In a shaking incubator, each 250 mL glass flask stands in a spring clamp of two crossed steel strips, 20 mm wide, held down at their middle by a screw with a domed head up to 9.5 mm across and 2.75 mm high. Something on the upper strip must keep the flask's base off the metal: its flat is about 59 mm across, the strips start to bend upwards 38 mm from the screw's axis, and a full flask of 0.36 kg pulls sideways with 0.36 × 34.8 = 12.5 N at 500 rpm. The chamber runs at 4 to 60 °C and is wiped with water and 70% ethanol; at 24 in each machine, 7,200 are needed a year.

The flask's base must touch neither strip nor screw, so the pad is a flat rubber ring, thicker than the screw head is high. At 3 mm it holds the flask 0.25 mm above the head. Ordinary rubber sheet of this thickness can be 0.3 mm thin, though, and at 2.7 mm the glass could touch the screw, so the sheet must be ordered as 3 mm, and nowhere under 2.8 mm.

The 14 mm bore leaves over 2 mm all round the head, so the pad lies flat. The outside is 66 mm across. That reaches about 3 mm past the flat of the base, and ends 5 mm short of the bends in the strips, which would otherwise lift its edge.

EPDM stands the water, the ethanol and 60 °C. A flat ring needs no mould: it is die-cut from 3 mm sheet, and 7,200 a year easily pay for a simple cutting die. It is glued to the upper strip.

The model, in build123d:

```python
"""Clamp pad."""

from build123d import *

CUT = Mode.SUBTRACT
ON_FLOOR = (Align.CENTER, Align.CENTER, Align.MIN)
UP = (0, 0, 1)
PAD_T = 3


def at(point, axis=UP, x_dir=None):
    """A place whose z points along axis."""
    return Plane(origin=point, x_dir=x_dir, z_dir=axis).location


def boss(d, start, length, axis=UP, mode=Mode.ADD):
    with Locations(at(start, axis)):
        Cylinder(d / 2, length, align=ON_FLOOR, mode=mode)


outer = 66
inner = 14
height = PAD_T

with BuildPart() as p:
    boss(outer, (0, 0, 0), height)
    if inner:
        boss(inner, (0, 0, 0), height, mode=CUT)

result = p.part
```
